A drone's rotor arm folds sideways by hand, and this is the moving half of its joint. The datum is on the arm's axis, level with the hinge, with x outward.

- **Arm tube:** 60 mm outside, starting at x = 22. Cables run through the joint in a bore of about 52 mm.
- **Hinge:** a vertical 12 mm pin at x = 0, y = -40. The fixed half is a tongue, 60 mm high over its bush flanges.
- **Stop:** the two halves meet on a face at x = 14 when the arm is open.
- **Latch:** a lever 59.8 mm high turns on a vertical 10 mm pin at x = 2, y = 45. A hook from the fixed half reaches round it, so the space beside the meeting face must stay open there. The latch pulls with 1.5 kN.

The rotor lifts with up to 700 N at x = 615. The joint folds through 130 degrees and sees spray and grit. Yearly need: 6000.

Lift bends the joint with 700 x 0.615 = 430 N m about a horizontal axis, while the hinge pin is vertical. The pin is therefore best held far above and far below the arm's axis. Two lugs do this, 60.2 mm apart inside and 13.9 mm thick at the pin. Between their middles is 74 mm, so each takes up to 5.8 kN, which presses on the pin's hole with 5800 / (12 x 13.9) = 35 MPa.

At 6000 a year it is an A380 die casting. A web behind the meeting face ties the lugs together, and a crest and a gusset lead their load into the tube's socket. The socket is 63 mm deep, bonded, with one M6 cross bolt.

The same lugs hold the latch pin. Beside it the web is cut back, so that the hook has room.

Pockets thin the lugs between the two pins, but leave full-depth bosses round them. Both pin holes are reamed, and the gap and meeting face are milled.

The model, in CadQuery:

```python
"""Fork. The moving half of the fold: two lugs carry the flight moment to the pin, and a crest and a gusset lead it into the socket."""

import math
import cadquery as cq

TUBE = 60
TUBE_SOCKET = TUBE + 0.2  # leaves a glue line
CABLE_BORE = 52
PIVOT_Y = -40
FOLD_FACE = 14
HINGE_HALF = 33.5
LUG_IN = 30.1
LUG_OUT = 44
SOCKET_D = 67
BOLT_SEAT = 35
FORK_END, FORK_FLOOR, FORK_BOLT, FORK_WEB = 85, 22, 50, 20
PIN = 12
CATCH_AT = (2, 45)
CATCH_PIN = 10
DRAFT, STOCK = 1.5, 0.5  # outside, and what is left on a face for the cutter
UP, DOWN = (0, 0, 1), (0, 0, -1)
WEST = (-1, 0, 0)


def tan(angle):
    return math.tan(math.radians(angle))


def outline(corners, z=0):
    """A closed wire through corners (x, y) or (x, y, radius), counterclockwise."""
    points, bends = [cq.Vector(*c[:2]) for c in corners], []
    for k, (corner, p) in enumerate(zip(corners, points)):
        a, b = (points[k - 1] - p).normalized(), (points[(k + 1) % len(points)] - p).normalized()
        half, r = a.getAngle(b) / 2, corner[2] if len(corner) > 2 else 0
        bend = (p + a * (r / math.tan(half)), p + (a + b).normalized() * (r / math.sin(half) - r), p + b * (r / math.tan(half)))
        bends.append((r, *[(v.x, v.y) for v in bend]))
    wire = cq.Workplane("XY", origin=(0, 0, z)).moveTo(*bends[-1][3])
    for r, start, middle, end in bends:
        wire = wire.lineTo(*start)
        if r:
            wire = wire.threePointArc(middle, end)
    return wire.close()


def both_y(half):
    """Half an outline, closed by its mirror image in y."""
    return [*half, *[(c[0], -c[1], *c[2:]) for c in half[::-1]]]


def cone(at, along, d, length, draft=DRAFT):
    """A boss or a core pin, which narrows from its root."""
    return cq.Solid.makeCone(d / 2, d / 2 - length * tan(draft), length, cq.Vector(*at), cq.Vector(*along))


def drafted(corners, draft=DRAFT):
    """An outline that is widest on the parting, and narrows toward each end."""
    return outline(corners).extrude(LUG_OUT, taper=draft).mirror("XY", union=True)


def pockets(corners, mouth, floor, draft, r=1):
    """The same pocket above and below a parting at z = 0: drafted, with a rounded tip."""
    return (
        outline(corners, -mouth)
        .extrude(mouth - floor, taper=draft)
        .faces(">Z").edges().fillet(r)
        .mirror("XY", union=True)
    )


def side_profile(corners):
    return cq.Workplane("XZ").polyline(both_y(corners)).close().extrude(100, both=True)


def bore(at, along, d, depth, lead):
    """A flat-bottomed hole with a chamfered mouth."""
    r = d / 2
    tool = (
        cq.Workplane("XZ")
        .polyline([(0, 0), (r + lead, 0), (r, lead), (r, depth), (0, depth)])
        .close()
        .revolve(360, (0, 0), (0, 1))
    )
    return tool.val().moved(cq.Plane(at, normal=along).location)


LUG_TIP, FORK_SIDES = -46, (PIVOT_Y - 13, CATCH_AT[1] + 11)
low, high = FORK_SIDES

# The gap between the lugs, which is open beside the web for the hook
gap = (
    cq.Workplane("YZ", origin=(LUG_TIP - 2, (low + high) / 2, 0))
    .rect(high - low + 12, 2 * (LUG_IN - 0.3))
    .extrude(FORK_WEB + 2 - (LUG_TIP - 2), taper=1.2)
    .cut(
        cq.Workplane("XY")
        .polyline([(FOLD_FACE - STOCK, -80), (FORK_WEB + 4, -80), (FORK_WEB + 4, HINGE_HALF + 0.2), (FOLD_FACE - STOCK, HINGE_HALF - 0.5)])
        .close()
        .extrude(100, both=True)
    )
)
cable_way = cone((FORK_FLOOR + 1, 0, 0), WEST, CABLE_BORE + 0.3, FORK_FLOOR + 1 + STOCK - FOLD_FACE, 1)

gusset = (
    drafted([(FOLD_FACE, low), (FORK_WEB + 14, low, 6), (FORK_END - 14, -27, 2), (FORK_END - 14, -10), (FOLD_FACE, -10)], draft=1)
    .intersect(side_profile([(0, LUG_OUT - 2), (FORK_WEB, LUG_OUT - 2), (FORK_END - 12, 10)]))
    .cut(pockets([(FORK_WEB, low + 4, 3), (FORK_WEB + 13, low + 4, 3), (FORK_END - 25, -30.5, 3), (FORK_END - 25, -14, 3), (FORK_WEB, -14, 3)], LUG_OUT, 2, draft=1.5))
)

lugs = drafted([(LUG_TIP, -12, 8), (-8, low, 14), (FORK_WEB, low), (FORK_WEB, high, 12), (-8, high, 12), (LUG_TIP, 22, 8)], draft=1)
crest = drafted([(FOLD_FACE, -22), (FORK_END - 8, -11, 8), (FORK_END - 8, 11, 8), (FOLD_FACE, 22)])

casting = (
    lugs.union(crest)
    .intersect(side_profile([(LUG_TIP - 1, 36), (-15, LUG_OUT), (FORK_WEB + 6, LUG_OUT), (FORK_END - 7, 36)]))
    .union(gusset)
    .cut(pockets([(-41, -10, 4), (-10.5, -45.5, 2), (-10.5, -29.5, 10), (10.5, -29.5, 10), (10.5, -49.5, 2), (16.5, -49.5, 2), (16.5, 50, 2), (11, 50, 2), (11, 36, 8.5), (-7, 36, 8.5), (-7, 51, 2), (-41, 20, 4)], LUG_OUT, LUG_IN + 4, draft=3))
    .cut(pockets(both_y([(FORK_WEB, -17.5, 4), (FORK_END - 12, -8, 5)]), LUG_OUT, 26, draft=3))
    .union(cq.Workplane("YZ", origin=(FOLD_FACE, 0, 0)).circle((SOCKET_D - 1) / 2).extrude(FORK_END - FOLD_FACE))
    .union(cone((FORK_BOLT, 0, 0), UP, 16, BOLT_SEAT))
    .union(cone((FORK_BOLT, 0, 0), DOWN, 16, BOLT_SEAT))
    .cut(cable_way)
    .cut(gap)
)

fold_cut = (
    cq.Workplane("XY")
    .polyline([(-60, -70), (FOLD_FACE, -70), (FOLD_FACE, HINGE_HALF), (FORK_WEB + 1, HINGE_HALF), (FORK_WEB + 1, 70), (-60, 70)])
    .close()
    .extrude(LUG_IN, both=True)
)

result = (
    casting.cut(fold_cut)
    .cut(bore((FORK_END, 0, 0), WEST, TUBE_SOCKET, FORK_END - FORK_FLOOR, 0.8))
    .cut(bore((0, PIVOT_Y, LUG_OUT), DOWN, PIN, 2 * LUG_OUT, 0.5))
    .cut(bore((*CATCH_AT, LUG_OUT), DOWN, CATCH_PIN, 2 * LUG_OUT, 0.5))
    .cut(cq.Workplane("XY").center(FORK_BOLT, 0).circle(6.6 / 2).extrude(BOLT_SEAT, both=True))
)
```
